Above a bend, the mast of a book scanner leans forward by 11 degrees to carry a camera over the page. We need the rear plate of this leaning part, 593 mm long from the bend to the mast's top. Distances run up the slope from the bend, on the centre plane. A web of two glued 9 mm layers stands square to the front face, with tabs 60 mm long centred at 70, 300 and 530 mm and M6 screws at 180 and 420 mm. Below is a plumb 9 mm plate, 286 mm wide, whose top edge is 9 mm above the bend; it has six openings 22.3 mm wide on a 44 mm pitch, reaching 10 mm below the bend. Camera column and hand together pull down with up to 59 N, about 310 mm ahead of the bend. Yearly need: 20, for dry rooms.

The pull gives 59 x 0.31 = 18 N m at the bend. The web is deep in that direction and carries it; this plate stiffens the web's rear edge against sideways bending and ties it to the plate below. Laser-cut 9 mm plywood does that, and its tabs and slots come straight from the cut.

It starts 286 mm wide, like its neighbour, and narrows to 214 mm at 455 mm and 124 mm at the top, where the sideways moment is least. Six tongues, 22 mm wide, reach 8 mm below the bend and stop 2 mm short of the openings' floors. The body starts 11 mm above the bend, so its edge also clears the lower plate's top when tilted.

Web slots are 18.7 x 60.3 mm, to take two layers with their tolerance and glue line, and the screw holes are 6.6 mm. Two slots of 30 x 7 mm sit either side of the centre near the top.

The model, in FreeCAD:

```python
"""Upper back."""

import math
import FreeCAD as App
import Part
from FreeCAD import Vector

T = 9  # beech-faced plywood, left bare; T is the sheet as measured, and the slots follow it
PLAY = 0.3  # of a tab in its slot: EN 315 lets a sheet stray so far from its mean
PAIR = 2 * T + PLAY + 0.1  # a tab of two layers, with the second one's play and the glue line
LEAD_IN = 1
M6_HOLE = 6.6
KINK_Z = 780
MAST_LEAN = 11
MAST_TOP = 1362
BACK_TAB = 60
UPPER_TABS, UPPER_SCREWS = (70, 300, 530), (180, 420)
FINGER, FINGERS, FINGER_L = 22, 13, 19
UPPER_L = round((MAST_TOP - KINK_Z) / math.cos(math.radians(MAST_LEAN)))
UPPER_EDGE = ((107, 455), (62, UPPER_L))
BACK_SLOT, BACK_SLOT_AT = 30, (38, 520)
CLIP_W = 7


def mirrored(edge):
    """A whole outline from its right half, given upward."""
    return [*edge, *((-u, v) for u, v in reversed(edge))]


def plate(outline):
    points = [Vector(u, v, 0) for u, v in outline]
    return Part.Face(Part.makePolygon(points + points[:1])).extrude(Vector(0, 0, T))


def tabs(body, places, w, h):
    """Adds tabs, each half inside its plate, with a lead-in."""
    u, v = w / 2, h / 2
    tab = plate(mirrored([(u - LEAD_IN, -v), (u, LEAD_IN - v), (u, v - LEAD_IN), (u - LEAD_IN, v)]))
    return body.fuse([tab.translated(Vector(x, y, 0)) for x, y in places]).removeSplitter()


def slots(body, places, w, h):
    """Cuts the slots for tabs of w x h."""
    w, h = w + PLAY, h + PLAY
    return body.cut([Part.makeBox(w, h, T, Vector(x - w / 2, y - h / 2, 0)) for x, y in places])


def holes(body, places, d=M6_HOLE):
    return body.cut([Part.makeCylinder(d / 2, T, Vector(x, y, 0)) for x, y in places])


def round_slots(body, places, length, w):
    r = w / 2
    u = length / 2 - r
    wire = Part.Wire([
        Part.LineSegment(Vector(-u, -r, 0), Vector(u, -r, 0)).toShape(),
        Part.Arc(Vector(u, -r, 0), Vector(u + r, 0, 0), Vector(u, r, 0)).toShape(),
        Part.LineSegment(Vector(u, r, 0), Vector(-u, r, 0)).toShape(),
        Part.Arc(Vector(-u, r, 0), Vector(-u - r, 0, 0), Vector(-u, -r, 0)).toShape(),
    ])
    slot = Part.Face(wire).extrude(Vector(0, 0, T))
    return body.cut([slot.translated(Vector(x, y, 0)) for x, y in places])


root = FINGER_L - T + 1
count = FINGERS // 2
back = plate(mirrored([(FINGER * FINGERS / 2, root), *UPPER_EDGE]))
back = tabs(back, [(2 * FINGER * (i - (count - 1) / 2), root) for i in range(count)], FINGER, 2 * FINGER_L)
back = slots(back, [(0, v) for v in UPPER_TABS], PAIR, BACK_TAB)
back = holes(back, [(0, v) for v in UPPER_SCREWS])
back = round_slots(back, mirrored([BACK_SLOT_AT]), BACK_SLOT, CLIP_W)

result = back
Part.show(result)
```
